Between the battery and the flight board of a toy quadcopter we need one tray, 100,000 a year. Datum: body centre on the shells' seam, x forward, y left, z up, mm.

- Lower shell: posts for 1.4 screws at (±15, ±19.5) and support ribs at (±17.6, ±15.6), all topped at z −5.5.
- Board: 42 × 38 × 1, underside at z −1, with holes at (±17.6, ±15.6). Each holds a soft grommet, 5 outside and 3 inside, whose flanges should be squeezed to 1.6. Washer-head 1.4 × 4 screws hold them.
- Cell: top at z −14.9. A foam pad, 20 × 10 and 8 high with a ramp under its rear 11, is glued to the tray and presses on the cell when squeezed to 6.
- Loose in pockets centred at y 25, to be held down: a switch at x −11.5, top z −11.1, and a socket at x 11.5, top z −8.6.
- Two 1.2 supply leads rise near (−24, −6); pulls must not reach their solder.

Plugs are pushed onto the board by hand.

One ABS moulding does all five jobs, so nothing else has to hold the switch, socket, pad or leads.

The plate is 0.9 mm thick and rests on the shell's posts. Four studs stand over the shell's ribs, so the push on a plug goes straight down. Each has a shoulder at z −2.6 and a 3 mm pin to z 1.6. The washer screw seats on the pin, so each of the grommet's flanges is squeezed to 1.6 mm however hard the screw is driven. The studs are cored from below to avoid sink.

Two beams, 3 mm deep, stiffen the plate across and reach out to y 24. One end stops 0.1 mm above the socket. The other has a foot that stops 0.1 mm above the switch.

A strap hangs between the beams with its underside at z −8.9, which squeezes the pad to 6 mm. The window above it lets the mould form it without slides.

At the rear, a 1.1 mm fork pinches the 1.2 mm leads.

CAD program (CadQuery, mm):

```python
"""Deck."""

import math
import cadquery as cq

WALL = 0.9
RIB = 0.9
DRAFT = 0.6
PLAY = 0.1
SMALL_PILOT_D = 1.1
SMALL_CLEAR_D = 1.6
PILOT_DEPTH = 5.2
BOX_Z = -24.5
BAY_Z = BOX_Z + WALL
RAIL_H = 1.2
CELL = (43.3, 25.5, 7.5)
CELL_Z = BAY_Z + RAIL_H
PAD_Z, STRAP_Y = CELL_Z + CELL[2] + 6, 5.5  # squeezed 25%, soft sponge gives 30 kPa, and the pad's flat 9 x 10 presses with about 3 N, so that the cell doesn't rattle
BLISTER_Y, BLISTER_Z, SWITCH_X, CAMERA_SOCKET_X = 25, -15.5, -11.5, 11.5
SWITCH = (8.5, 3.7, 3.5)
DECK_Z, DECK_REAR, DECK_FRONT, DECK_Y, BEAM_T, BEAM_Z = -5.5, -27, 20.5, 18.5, 1.1, -8.5
DECK_SCREWS = [(x, y) for x in (15, -15) for y in (19.5, -19.5)]
FORK, FORK_W = (-23.4, -6), 1.1  # pinches the 1.2 mm supply leads, so that a pull doesn't reach the solder
BOARD_T = 1.0
BOARD_Z = -1
BOARD_HOLES = [(x, y) for x in (17.6, -17.6) for y in (15.6, -15.6)]
DAMPER_D = 5
DAMPER_GAP = 1.6
STUD_D = 3
STUD_TOP = BOARD_Z + BOARD_T + DAMPER_GAP


def lean(height, draft=DRAFT):
    return abs(height) * math.tan(math.radians(draft))


def post(x, y, d, z0, z1, draft=DRAFT):
    """A round boss or core pin, d across at z0, narrowing toward z1."""
    cone = cq.Solid.makeCone(
        d / 2, d / 2 - lean(z1 - z0, draft), abs(z1 - z0), cq.Vector(x, y, z0), cq.Vector(0, 0, z1 - z0)
    )
    return cq.Workplane(obj=cone)


def slab(x0, x1, y0, y1, z0, z1, draft=DRAFT):
    """A rib or pocket with these sides at z0, narrowing toward z1 (widening, if the draft is negative)."""
    if draft < 0:
        e = lean(z1 - z0, -draft)
        return slab(x0 - e, x1 + e, y0 - e, y1 + e, z1, z0, -draft)
    plane = cq.Plane(((x0 + x1) / 2, (y0 + y1) / 2, z0), (1, 0, 0), (0, 0, z1 - z0))
    return cq.Workplane(plane).rect(x1 - x0, y1 - y0).extrude(abs(z1 - z0), taper=draft)


def floor(*points):
    """The deck's underside, with these points to draw at."""
    return cq.Workplane("XY", origin=(0, 0, DECK_Z)).pushPoints(points)


def rounded(length, width, r, *points):
    """Plates or windows as thick as the deck, with rounded corners."""
    return floor(*points).rect(length, width).extrude(RIB).edges("|Z").fillet(r)


BLISTERS = (SWITCH_X, CAMERA_SOCKET_X)
BLISTER_FLOOR = BLISTER_Z + WALL
BEAM_END, STRAP_X = BLISTER_Y - 1, CAMERA_SOCKET_X - BEAM_T / 2


def strap_room():
    """The steel that comes down through the deck's window onto the strap."""
    return slab(-STRAP_X, STRAP_X, -STRAP_Y - 1, STRAP_Y + 1, DECK_Z, PAD_Z + RIB, 2)


top = DECK_Z + RIB
fork_mouth = (DECK_REAR, FORK[1])
window_x = DECK_FRONT - 4.5

deck = (
    rounded(2 * DECK_FRONT, 2 * DECK_Y, 2.2, (0, 0))
    .union(rounded(-DECK_REAR - DECK_FRONT + 2, 6, 0.5, ((DECK_REAR - DECK_FRONT + 2) / 2, FORK[1])))
    .union(rounded(6, 4.4, 1.5, *DECK_SCREWS))
    .union(
        floor(*[(x, DECK_Y - 1) for x in BLISTERS])
        .rect(3.6, BEAM_END + 0.3 - DECK_Y + 1, centered=(True, False))
        .extrude(RIB)
    )
    .cut(floor(*DECK_SCREWS).circle(SMALL_CLEAR_D / 2).extrude(RIB))
    .cut(floor(fork_mouth).slot2D(2 * (FORK[0] - DECK_REAR) + FORK_W, FORK_W).extrude(RIB))
    .cut(floor(fork_mouth).polygon(4, 1.8 * math.sqrt(2)).extrude(RIB))  # the fork's lead-in
    .cut(rounded(2 * STRAP_X, 2 * DECK_Y - 6, 1.5, (0, 0)))
    .cut(rounded(5, 22, 1, (-window_x, 0), (window_x, 0)))
)

for x, y in BOARD_HOLES:
    deck = (
        deck.union(post(x, y, DAMPER_D - 0.4, top, BOARD_Z - DAMPER_GAP))
        .union(post(x, y, STUD_D, BOARD_Z - DAMPER_GAP, STUD_TOP))
        .cut(floor((x, y)).circle(SMALL_PILOT_D / 2).extrude(STUD_TOP - DECK_Z))
        .cut(post(x, y, DAMPER_D / 2, DECK_Z, STUD_TOP - PILOT_DEPTH, 1))
    )

for x in BLISTERS:  # beams whose ends hold camera socket and switch down
    deck = deck.union(slab(x - BEAM_T / 2, x + BEAM_T / 2, 1 - DECK_Y, BEAM_END, BEAM_Z, DECK_Z, -DRAFT))
deck = deck.union(
    slab(SWITCH_X - BEAM_T / 2, SWITCH_X + BEAM_T / 2, BEAM_END - 3, BEAM_END, BEAM_Z, BLISTER_FLOOR + SWITCH[2] + PLAY)
)
deck = deck.union(
    slab(-STRAP_X - BEAM_T - PLAY, STRAP_X + BEAM_T + PLAY, -STRAP_Y, STRAP_Y, PAD_Z, DECK_Z, -DRAFT)
)  # the strap that carries the pad
deck = deck.cut(strap_room())

result = deck
```
